Design the body of a joint drive for a robot's arm. Six go into each robot, 120 a year. Positions in mm behind the drive's front face:
- Output bearing 50 × 66 × 8, from 4 to 12, clamped by a front ring that needs the body to begin at 3.2.
- Strain wave gear: fixed ring of 60 diameter, bonded, with its back at 28 and two 3 mm pegs on a 55 circle that stand out 2.5.
- Front rotor bearing 12 × 21 × 5, from 29 to 34.
- Stator of 60 diameter, bonded, from 37.5 to 47.5. Its windings stand out 3 at both ends.
- End cup with a 60 spigot, from 51 to 53, where the body ends.
- Either end may be screwed to the arm: six M3 and two 3 mm dowels on a 72 circle.
- Peak torque 37 N m. Heat leaves through still air.
- The arm's cover leaves 80 across.

Gear, motor and both bearings have to share one axis, so all seats are turned in one 7075-T6 body, in two chuckings. A web 6 mm thick at mid-length separates the greased gear from the motor and carries the rotor bearing. A ring recess from the front takes it down to 2.5 mm and saves 13 g.

The outside is 78 mm, which leaves 6 mm round the output bearing. The M3 holes sit in that wall, with 1.5 mm on either side. They are 11 mm deep, for 8.5 mm of screw.

Between the two sets of holes run five cooling grooves, 3.5 mm wide and 6 mm deep. One more at either end would cut into the threads. They leave 3 mm over the gear and the stator.

The two dowels stand 62.4 mm apart, so at 37 N m each takes 37 / 0.0624 = 593 N, and the screws only have to clamp. The mill adds recess and holes, and the body is anodised black.

The part in CadQuery (millimetres):

```python
"""Small housing. z = 0 is the drive's front face and z points forward, so the body lies from z = -3.2 to -53."""

import math
import cadquery as cq

BOND, SEAT = 0.06, 0.02                       # bonded: stator or magnet; bearing ring, gear or pin
LEAD = 0.4                                    # lead-in chamfer
PITCH = 0.5
d, circle, screw = 78, 72, 3
race, race_width = (50, 66), 8
gear, gear_length = 60, 16
motor, stack, room = 60, 10, 17
journal = (12, 21)
fin_depth = 6
FRONT_RING, RACE_FRONT = 3, 4                 # depths behind the front face
CLAMP_GAP = 0.2                               # the front ring stands off by the gap, so that it squeezes a bearing that is up to 0.12 narrow
WEB = 6
ROTOR_BEARING = 5
WEB_RECESS = 3.5
CUP_SPIGOT = 2
CASE_PEG = 3
FIN_PITCH = 5
FIN_GAP = 3.5
CASE_DOWELS, DOWEL_SEAT = (120, 240), 5       # on the screws' circle; they take the reaction torque
ENGAGED = 8.5                                 # most that a screw enters the housing

HOUSING_FRONT = -FRONT_RING - CLAMP_GAP
race_back = -RACE_FRONT - race_width
web_front = race_back - gear_length
web_back = web_front - WEB
stack_front = web_back - (room - stack) / 2
housing_back = web_back - room - CUP_SPIGOT

# Depth of a blind tapped hole, with room for the tap beyond the screw.
tap_depth = math.ceil(ENGAGED + 3 * PITCH + 0.5)


def polar(r, angle):
    return r * math.cos(math.radians(angle)), r * math.sin(math.radians(angle))


def level(z):
    return cq.Workplane("XY", origin=(0, 0, z))


outer_r = d / 2
motor_r = (motor + BOND) / 2
seat_r = (journal[1] + SEAT) / 2
gear_r = (gear + SEAT) / 2
race_r = (race[1] + SEAT) / 2

housing = (
    cq.Workplane("XZ")
    .polyline([
        (outer_r - LEAD, HOUSING_FRONT),
        (outer_r, HOUSING_FRONT - LEAD),
        (outer_r, housing_back + LEAD),
        (outer_r - LEAD, housing_back),
        (motor_r + LEAD, housing_back),
        (motor_r, housing_back + LEAD),
        (motor_r, stack_front),
        (motor / 2 - 1.5, stack_front),
        (motor / 2 - 1.5, web_back),
        (seat_r + LEAD, web_back),
        (seat_r, web_back + LEAD),
        (seat_r, web_back + ROTOR_BEARING),
        (seat_r - 1.5, web_back + ROTOR_BEARING),
        (seat_r - 1.5, web_front),
        (gear_r, web_front),
        (gear_r, race_back - LEAD),
        (gear_r + LEAD, race_back),
        (race_r, race_back),
        (race_r, HOUSING_FRONT - LEAD),
        (race_r + LEAD, HOUSING_FRONT),
    ])
    .close()
    .revolve(360, (0, 0, 0), (0, 1, 0))
)

# Cooling grooves, between the tapped holes of the two ends.
keep = math.ceil(ENGAGED + 3 * PITCH) + 2
for z in range(min(-FRONT_RING - keep, race_back - 4), housing_back + keep + int(FIN_GAP) - 1, -FIN_PITCH):
    housing = housing.cut(level(z).circle(d / 2 + 1).circle(d / 2 - fin_depth).extrude(-FIN_GAP))

for z, inward in ((HOUSING_FRONT, -1), (housing_back, 1)):
    case_holes = level(z).polarArray(circle / 2, 30, 360, 6).circle(screw / 2).extrude(inward * tap_depth)
    case_dowels = (
        level(z)
        .pushPoints([polar(circle / 2, angle) for angle in CASE_DOWELS])
        .circle((screw + SEAT) / 2)
        .extrude(inward * (DOWEL_SEAT + 0.5))
    )
    housing = housing.cut(case_holes).cut(case_dowels)

case_pegs = level(web_front).polarArray((gear - 5) / 2, 90, 360, 2).circle((CASE_PEG + 0.1) / 2).extrude(-3.5)
web_recess = level(web_front).circle((gear - 11) / 2).circle((journal[1] + 6) / 2).extrude(-WEB_RECESS)

result = housing.cut(case_pegs).cut(web_recess)
```
